A hub and a cam turn together in a gear at up to 3,500 rpm, but their centres can lie 0.5 mm apart. Design the piece between them that passes 20 N m at peak and lets them shift. Heights are in mm from the cam's front face.

The cam has a slot across it, 12 wide and 4.5 deep, straight-sided out to 35 from the centre. The hub's flange, 68 across, faces it at 7.2. It has two slots of the same width and depth, at right angles to the cam's, straight-sided from 22.5 outward. The hub's body between the two is 32 across.

The cam carries a ball bearing. Its inner ring ends at -0.2. Its cage ends at -0.7, 5 thick on a mean diameter of 105.8, and is oval by 1.27 out and in. Neither may wander forward. The bearing's outer ring is 116.7 inside and oval by the same amount. It must stay free.

The space is greased. 2,000 a year.

A sliding disc with crossed lugs passes the torque and takes up the offset in both directions. Two lugs at the rear run in the cam's slot, and two at the front run in the hub's. The 33 mm bore leaves 0.5 mm round the hub.

Each lug is 11.95 mm wide, 4 high, and reaches from 24 to 34 mm off centre. Peak torque puts 20 / (2 x 0.029) = 345 N on each, or 345 / (10 x 3.9) = 9 MPa on the flank. The flanks slide at every turn, so the lugs are hardened and ground.

The body is 7 mm thick out to the lugs. Beyond them it only has to keep the bearing in, so a 2.5 mm rim is enough. At 106 mm across it covers the inner ring, overlaps the cage all round, and stays clear of the outer ring.

It is turned from 42CrMo4 bar with a collar on each side, from which the mill leaves the lugs.

The part in CadQuery (millimetres):

```python
"""Coupling disc. Heights count from the rear end of the hub, which puts the cam's front face at 20.7."""

import cadquery as cq

EDGE = 0.5  # chamfer on outside edges and lead-ins
SHIM = (32, 45, 1)  # DIN 988
CAM_Z = (1, 20.7)
FLOAT = 0.5  # cam and disc can shift so far on the hub
END_PLAY = 0.1
DISC_T, DISC_Z = 7, CAM_Z[1] + END_PLAY
DISC_D, DISC_RIM_T, DISC_ROUND = 106, 2.5, 2  # a thin rim retains the bearing's inner ring and cage
LUG_D, LUG_H, SLOT_W, LUG_PLAY = (48, 68), 4, 12, 0.05
HUB_D = SHIM[0]

FLOAT_R = HUB_D / 2 + FLOAT

# A half section with its chamfers and fillet, revolved about Z
disc = (
    cq.Workplane("XZ")
    .moveTo(FLOAT_R + EDGE, DISC_Z)
    .lineTo(DISC_D / 2 - EDGE, DISC_Z)
    .lineTo(DISC_D / 2, DISC_Z + EDGE)
    .lineTo(DISC_D / 2, DISC_Z + DISC_RIM_T - EDGE)
    .lineTo(DISC_D / 2 - EDGE, DISC_Z + DISC_RIM_T)
    .lineTo(LUG_D[1] / 2 + DISC_ROUND, DISC_Z + DISC_RIM_T)
    .tangentArcPoint((-DISC_ROUND, DISC_ROUND))
    .lineTo(LUG_D[1] / 2, DISC_Z + DISC_T)
    .lineTo(FLOAT_R + EDGE, DISC_Z + DISC_T)
    .lineTo(FLOAT_R, DISC_Z + DISC_T - EDGE)
    .lineTo(FLOAT_R, DISC_Z + EDGE)
    .close()
    .revolve(360, (0, 0, 0), (0, 1, 0))
)

for z, way, angle in ((DISC_Z, -1, 0), (DISC_Z + DISC_T, 1, 90)):
    plane = cq.Workplane("XY", origin=(0, 0, z))
    bar = plane.rect(DISC_D, SLOT_W - LUG_PLAY).extrude(way * LUG_H).rotate((0, 0, 0), (0, 0, 1), angle)
    lugs = plane.circle(LUG_D[1] / 2).circle(LUG_D[0] / 2).extrude(way * LUG_H).intersect(bar)
    disc = disc.union(lugs)

result = disc
```
